Cover for a robot hand that works among soft bags and people in a cabin.
- Datum: wrist seam, z = 0, z toward the fingers; jaws move along x.
- Wrist: a 76 mm drum ends at the seam; a 71.6 mm ring reaches inside to z = 10.
- Inside: a frame 60.4 × 55.4 mm up to z = 33, then legs 60.4 × 21 mm up to z = 99. Under the frame the joint's case is 64 mm round, up to z = 26.5, and its flange 62 mm round, up to z = 29; between the legs a 54 mm round circuit board at z = 62.5 to 64.1 reaches y = ±27. The cover goes on over all this from the finger end.
- Palm block: 140.6 × 39.6 mm, corners R3, z = 99 to 124, with M3 screws from the front at x = ±36. Its back is bevelled at both ends, from x = ±60 at z = 99 to the full length at z = 110.5. Two loose 8 mm rails end flush with its end faces and must stay in.
- Jaws sweep from z = 124.5 up.
- Camera: 7 mm diameter, 10 mm long, front at (0, -30, 108), tilted 16° toward the axis, lead going inward.
- A 34 × 28 mm oval pad on each side at z = 31.
- UL 94 V-0; 12 a year.

Twelve a year and a shape that runs from a round wrist to a 144 mm wide palm rule out a mould. Nylon powder printing needs no supports inside, and PA12 can be had in a V-0 grade.

The shell starts at the drum's 76 mm, narrows to a 65 mm waist and flares to the palm. With 2 mm walls the waist is 61 mm inside, 0.3 mm clear of each leg; the tightest place is just above it, at z = 66, with 60.8 mm and 0.2 mm. The palm's pocket is 141 × 40 mm. Its 1.5 mm end walls stand 0.2 mm off the palm, so they shut the rails in without any clips. The open end stops at z = 124, 0.5 mm below the jaws.

Two ledges, 10 mm square, stand under the palm at x = ±36 with holes for threaded inserts. A 12 mm wide hump on the hood holds the camera in a 7.2 mm hole at 16°, with a slot behind it for the lead. Oval recesses 0.5 mm deep place the side pads.

CAD program (CadQuery, mm):

```python
"""Gripper shell."""

import math
import cadquery as cq

PLAY = 0.2  # round printed pieces
DRUM_R = 38
HOOD_Y, HOOD_SLOPE, HOOD_BLEND, HOOD_END, HOOD_END_X, HOOD_CORNER, HOOD_LEAN = 30, (16, 40), 30, 104.5, 29, 13, 4.5
WAIST_X, WAIST_Z = 32.5, (10, 48)
PALM_X, PALM_Y, PALM_NECK, PALM_SHOULDER, PALM_FACE, PALM_EDGE = 72, 22, 65, 106, 124, 5
GRIP_WALL, GRIP_END_WALL = 2, 1.5
PALM_BACK = 99
SHELL_BOLT_X = 36
WRIST_PAD = (17, 14)
WRIST_PAD_Z = 31
WRIST_PAD_SINK = 0.5
EYE_D, EYE_L, EYE_AT, EYE_TILT = 7, 10, (0, -30, 108), 16  # the wrist camera under the hood looks at the grasp


def polygon(points, round_at=()):
    """A closed outline; round_at pairs a corner's number with its radius."""
    outline = cq.Sketch().polygon(points + points[:1])
    for index, radius in round_at:
        corner = cq.selectors.NearestToPointSelector((*points[index], 0))
        outline = outline.vertices(corner).fillet(radius).reset()
    return outline


def gripper_skin(wall=0, end_wall=0):
    """The gripper's outside, or with walls the room within."""
    past, r, top = 2 * bool(wall), DRUM_R - wall, HOOD_Y - wall

    def plan(y, lean):
        x, waist, nose, end = r + 0.1, WAIST_X - wall, HOOD_END_X - wall - lean, HOOD_END - wall - lean
        half = [(x, -5), (x, WAIST_Z[0]), (waist, WAIST_Z[1]), (waist, PALM_NECK), (nose, end)]
        outline = polygon(half + [(-a, b) for a, b in reversed(half)], [(k, HOOD_CORNER - wall - lean) for k in (4, 5)])
        return outline.moved(cq.Location((0, 0, -y)))

    drum = cq.Workplane("XY", origin=(0, 0, -past)).circle(r).extrude(HOOD_END + past)

    side = [(r + 1, -5), (r + 1, HOOD_SLOPE[0] - 3), (top, HOOD_SLOPE[1]), (top, HOOD_END + 1)]
    side_outline = polygon(side + [(-a, b) for a, b in reversed(side)], [(k, HOOD_BLEND - wall) for k in (2, 5)])
    hood = cq.Workplane("YZ", origin=(-PALM_X, 0, 0)).placeSketch(side_outline).extrude(2 * PALM_X)

    lean = HOOD_LEAN * (DRUM_R + 1 - PALM_Y) / (HOOD_Y - PALM_Y)
    waist = (
        cq.Workplane("XZ")
        .placeSketch(plan(-DRUM_R - 1, lean), plan(-PALM_Y, 0), plan(PALM_Y, 0), plan(DRUM_R + 1, lean))
        .loft(ruled=True)
    )

    shift = 1.4 * wall
    half = [(WAIST_X - 8 - shift, PALM_NECK - 8), (PALM_X - end_wall, PALM_SHOULDER + shift - end_wall), (PALM_X - end_wall, PALM_FACE + past)]
    palm_outline = polygon(half + [(-a, b) for a, b in reversed(half)], [(1, 12 - wall), (4, 12 - wall)])
    palm_edges = (
        cq.Workplane("XY")
        .rect(2 * (PALM_X - end_wall), 2 * (PALM_Y - wall))
        .extrude(PALM_FACE + past)
        .edges("|Z")
        .fillet(PALM_EDGE - wall)
    )
    palm = (
        cq.Workplane("XZ", origin=(0, PALM_Y - wall, 0))
        .placeSketch(palm_outline)
        .extrude(2 * (PALM_Y - wall))
        .intersect(palm_edges)
    )
    return drum.intersect(hood).intersect(waist).union(palm)


def waist_plane(side):
    """On the flat of the gripper's waist, z outward and x toward the fingers."""
    along = cq.Vector(side * (WAIST_X - DRUM_R), 0, WAIST_Z[1] - WAIST_Z[0])
    out = cq.Vector(side * along.z, 0, DRUM_R - WAIST_X).normalized()
    origin = cq.Vector(side * (DRUM_R + 0.1), 0, WAIST_Z[0]) + along * ((WRIST_PAD_Z - WAIST_Z[0]) / along.z)
    return cq.Plane(origin - out * WRIST_PAD_SINK, along, out)


EYE_SIN, EYE_COS = math.sin(math.radians(EYE_TILT)), math.cos(math.radians(EYE_TILT))


def eye_profile(points, width, round_at=()):
    plane = cq.Plane((EYE_AT[0] - width / 2, EYE_AT[1], EYE_AT[2]), (0, EYE_COS, -EYE_SIN), (1, 0, 0))
    return cq.Workplane(plane).placeSketch(polygon(points, round_at)).extrude(width)


# ledges for the palm's screws
ledges = (
    cq.Workplane("XY", origin=(0, 0, PALM_NECK - 8))
    .pushPoints([(SHELL_BOLT_X, 0), (-SHELL_BOLT_X, 0)])
    .rect(10, 10)
    .extrude(PALM_BACK - PALM_NECK + 8)
)
room = gripper_skin(GRIP_WALL, GRIP_END_WALL).cut(ledges)

eye_hole = (
    cq.Workplane(cq.Plane(EYE_AT, (1, 0, 0), (0, EYE_SIN, EYE_COS)))
    .circle((EYE_D + PLAY) / 2)
    .extrude(-EYE_L)
)
insert_holes = (
    cq.Workplane("XY", origin=(0, 0, PALM_BACK))
    .pushPoints([(SHELL_BOLT_X, 0), (-SHELL_BOLT_X, 0)])
    .circle((3 + 1) / 2)
    .extrude(-(2 * 3 + 1.5))
)

shell = (
    gripper_skin()
    .union(eye_profile([(9, 0), (-6, 0), (-6, -19), (12, -38), (16, -20)], EYE_D + 5, [(2, 8)]))
    .cut(room)
    .cut(eye_hole)
    .cut(eye_profile([(-2.5, -EYE_L), (-2.5, -17), (8, -28), (16, -28), (14, -17), (2.5, -EYE_L)], 4))
    .cut(insert_holes)
)
for side in (1, -1):
    pad = cq.Workplane(waist_plane(side)).ellipse(WRIST_PAD[0] + PLAY, WRIST_PAD[1] + PLAY).extrude(2)
    shell = shell.cut(pad)

result = shell
```
